Design the top plate of the hollow beam that carries a laser cutter's saddle. The front and back walls are 12 mm plates with outer faces 670 mm apart, and the end plates are 3400 mm apart. Seven bulkheads stand inside at 410 mm pitch about the middle. Measured from the front edge and the middle, a guide rail on its own bar runs lengthwise at 60 mm. Its two blocks, 112 mm long, may carry the whole 320 kg of saddle and ram. A flat row of 17 cables and hoses, 150 mm wide, comes up out of the beam at 480 mm, 600 mm toward one end. Single 5 mm switch leads come up at 425 mm, 1323 mm to each side, through grommets for 25 mm holes. Twenty a year.

The rail runs close to the front wall, so most of its load goes straight down into that wall. One block brings 320 × 9.81 / 2 = 1570 N. Taken on a strip only as wide as the block, between wall centres 658 mm apart, the moment is 1570 × 54 × 604 / 658 = 78 N·m. In 12 mm plate that gives 29 MPa, without counting the rail's bar. The plate therefore matches the 12 mm walls.

It is laser-cut from S235, 670 × 3400 mm, and covers the top edges of both walls. The cable hole is 200 mm across, so the 150 mm row comes through side by side without being bunched. It lies between two bulkheads, 85 mm or more from either. The two 25 mm holes for the switch leads lie outside the last bulkheads.

CAD program (FreeCAD, mm):

```python
"""Beam roof."""

import FreeCAD as App
import Part
from FreeCAD import Vector


def grid(*axes):
    """All points with one coordinate from each list; a number counts as a list of one."""
    points = [()]
    for axis in axes:
        points = [(*p, v) for p in points for v in (axis if isinstance(axis, (list, tuple)) else [axis])]
    return points


def both(size):
    return (-size, size)


GUIDE_35_HIGH = 55
TRIP = 3
SWITCH_PROUD = 10
SWITCH_GAP = 5
WALL = 12
STOP_PLATE = 20
LEAD_HOLE = 25
CABLE_WAY = 200
BEAM_X = 3960
BEAM_HALF = 1700
BEAM_DEPTH = 670
Y_TRAVEL = both(1000)
Y_PAD = (60, 20)
Y_CHAIN_X = 480
RISER_Y = 600  # where the cables leave the beam
SADDLE_X = BEAM_X - Y_PAD[1] - GUIDE_35_HIGH
SADDLE_HALF = 320
SHELF_DEPTH = 405


def holes(points, d):
    return [Part.makeCylinder(d / 2, WALL, Vector(x, y, -WALL)) for x, y in points]


Y_POST_AT = (SADDLE_X + SHELF_DEPTH - BEAM_X + SWITCH_GAP + SWITCH_PROUD + STOP_PLATE / 2, SADDLE_HALF + Y_TRAVEL[1] + TRIP)
Y_STOP_LEAD = (Y_POST_AT[0] + 70, Y_POST_AT[1])


def make_beam_roof():
    plate = Part.makeBox(BEAM_DEPTH, 2 * BEAM_HALF, WALL, Vector(0, -BEAM_HALF, -WALL))
    cuts = holes([(Y_CHAIN_X, RISER_Y)], CABLE_WAY)
    cuts += holes(grid(Y_STOP_LEAD[0], both(Y_STOP_LEAD[1])), LEAD_HOLE)
    return plate.cut(cuts)


result = make_beam_roof()
Part.show(result)
```
